The battery lid's side panels are plain 1.5 mm sheet with a free lower edge, which people grab and knock when they lift the lid. Design a piece that stiffens this edge on the outside.

Take the lid's lower front corner as datum. The lid's skin is folded over the panel's front and upper edges as flat lips that stand 1.5 mm proud. The front lip ends 16 mm behind the datum, and the lid ends at 613 mm. Your piece is welded to the panel's outer face. It should carry the line of the lips along the bottom, flush with them, and must not hang below the panel's edge. It lives outdoors in rain and mud. Each vehicle takes four, so 600 a year.

To lie flush with lips that stand 1.5 mm proud, the piece has to be 1.5 mm thick, so a flat strip is the natural answer. I laser-cut it from S355, which takes knocks better than mild steel.

It is 596.5 mm long. It starts 0.5 mm behind the front lip, so that it drops into place without trimming, and ends level with the lid. Its 18 mm width is close to that of the lips, and doubles the panel to 3 mm along the edge that hands pull on.

Folding the panel's own edge outward would do the same, but a strip keeps the panel flat and needs no bend 600 mm long. The corners have 1 mm radii. The strip is the same either way round, so one piece serves all four places.

CAD program (CadQuery, mm):

```python
"""Lid strip.

x runs to the rear and z is up. The lid's lower front corner lies at x = -675, z = 508; y = 0 is the middle of the strip's thickness.
"""

import cadquery as cq

SHEET = 1.5  # covers
POD_FRONT = -675
POD_TOP = 730
NOSE_Z = 556
NOSE_X = -555
SEAM_Z = 507
SEAM_X = -61
LID_LIP = 16
LID_OUTLINE = [(POD_FRONT, SEAM_Z + 1), (POD_FRONT, NOSE_Z), (NOSE_X, POD_TOP), (SEAM_X - 1, POD_TOP)]


def oblong(x0, y0, x1, y1, radius, thickness):
    """A round-cornered plate between two corners in the XZ plane, centred on y = 0."""
    return (
        cq.Workplane("XZ")
        .center((x0 + x1) / 2, (y0 + y1) / 2)
        .rect(abs(x1 - x0), abs(y1 - y0))
        .extrude(thickness / 2, both=True)
        .edges("|Y")
        .fillet(radius)
    )


strip = oblong(POD_FRONT + LID_LIP + 0.5, LID_OUTLINE[0][1], LID_OUTLINE[-1][0], LID_OUTLINE[0][1] + LID_LIP + 2, 1, SHEET)

result = strip
```
